On a small quadcopter, this part holds the left side of the camera and stops the battery cell from sliding forward in a crash. Origin: axis of the front left standoff, on the lower plate; +x left, +y tail, +z up, mm.
- Standoff: hexagon, 3.5 across flats, 15 high, between two plates.
- Camera: flat side at x = -5, M2 thread 2.4 deep at y = 5.7, z = 7.5. An M2 x 3 cap screw is both pivot and lock.
- Cell: front face at y = 17.8, from x = -20.5 to -3.5, 6.2 high. It pushes with 13 N. Its leads leave near x = -17.
- Lower plate: a free 2.2 hole at (-10.5, 16.25).
- Propeller: axis at (14.5, 22.8), blades 20 long, sweeping everything above z = 8.5.
- Dry indoor use; 500 a year.

Two jobs meet here: a pivot at mid-height and a low stop behind it. PA12 powder printing gives both in one piece, with a true hexagonal bore and no mould.

Two rings, 1.6 mm high, slide over the standoff with 0.3 mm of play. With that play the hexagon alone would let them turn 10° either way; the wall's peg, 19 mm from the standoff, holds the part straight, and at 15 mm overall the plates trap it. The cheek between them is 2 mm thick, with the screw head sunk 1 mm. The remaining 1 mm seat gives the 3 mm screw 2 mm of thread, short of the hole's bottom.

The full-height cheek ends 1.5 mm outside the blades' circle. Beyond that the part drops to 6.5 mm and passes under them. It ends in a wall 2.5 mm thick, 0.3 mm ahead of the cell. The wall covers only the cell's left part, which leaves the leads free, and a short guide holds the cell's corner sideways. A 2 mm peg in the plate takes the push: 13 N / 3.14 mm² = 4 MPa.

The part in build123d (millimetres):

```python
"""Left camera ear. Its cheek runs back to a wall, pegged to the lower plate, that takes the cell's head in a crash.

The part is built about its standoff; the constants for the standoff, pivot, cell and peg are measured from the craft's middle."""

from build123d import *

M2_CLEAR = 2.2
POST_AF = 3.5
POST_H = 15.0
FRONT_POST_X = 12.0
FRONT_POST_Y = -49.3
PIVOT_Y = -43.6
CAMERA_W = 14.0
CELL_W = 17.0
CELL_FRONT = -31.5
PRINT_PLAY = 0.3
LEAD_IN = 0.3
PEG_D, PEG_L = 2.0, 1.2  # in an M2 clearance hole of the lower plate
RING_D, RING_H = 7.2, 1.6
EAR_T, EAR_SEAT, EAR_FRONT, EAR_BACK, EAR_RECESS_D = 2.0, 1.0, 3.2, 4.6, 4.2
STOP_T, STOP_H, STOP_W, GUIDE_T, GUIDE_L = 2.5, 6.5, 11.0, 1.2, 3.8  # the wall at the cell's head, and its guide
GUIDE_X = CELL_W / 2 + PRINT_PLAY
HEAD_STOP = CELL_FRONT - PRINT_PLAY
HEAD_PEG = (1.5, HEAD_STOP - STOP_T / 2)
DOWN = (Align.CENTER, Align.CENTER, Align.MAX)


def peg():
    with BuildPart() as pin:
        Cylinder(PEG_D / 2, PEG_L, align=DOWN)
        chamfer(pin.edges().group_by(Axis.Z)[0], LEAD_IN)
    return pin.part


def ear():
    """The left one, about its standoff: two rings, and between them the cheek that the camera is screwed to."""
    inner, pivot = CAMERA_W / 2 - FRONT_POST_X, PIVOT_Y - FRONT_POST_Y
    with BuildPart() as part:
        with BuildSketch(Plane.XY, Plane.XY.offset(POST_H - RING_H)):
            Circle(RING_D / 2)
            Polygon((inner, pivot - EAR_FRONT), (-RING_D / 2, 0), (0, RING_D / 2), (inner + EAR_T, pivot + EAR_BACK), (inner, pivot + EAR_BACK), align=None)
            RegularPolygon((POST_AF + PRINT_PLAY) / 2, 6, major_radius=False, mode=Mode.SUBTRACT)
        extrude(amount=RING_H)
        chamfer([edge for ring in part.faces().filter_by(Plane.XY) if ring.normal_at().Z < 0 for edge in ring.inner_wires()[0].edges()], LEAD_IN)
        with Locations((inner, pivot - EAR_FRONT)):
            Box(EAR_T, EAR_FRONT + EAR_BACK, POST_H, align=Align.MIN)
        with Locations(Plane.YZ.offset(inner + EAR_T) * Pos(pivot, POST_H / 2)):
            CounterBoreHole(M2_CLEAR / 2, EAR_RECESS_D / 2, EAR_T - EAR_SEAT, EAR_T)
    return part.part


post = Vector(FRONT_POST_X, FRONT_POST_Y)
with BuildPart() as left:
    add(ear())
    with BuildSketch(Plane(origin=-post)):
        with Locations((CAMERA_W / 2, HEAD_STOP)):
            Rectangle(EAR_T, HEAD_STOP - PIVOT_Y - EAR_BACK, align=(Align.MIN, Align.MAX))
        with Locations((GUIDE_X + GUIDE_T, HEAD_STOP)):
            Rectangle(STOP_W, STOP_T, align=(Align.MAX, Align.MAX))
            Rectangle(GUIDE_T, GUIDE_L, align=(Align.MAX, Align.MIN))
    extrude(amount=STOP_H)
    with Locations(Vector(HEAD_PEG) - post):
        add(peg())

result = left.part
```
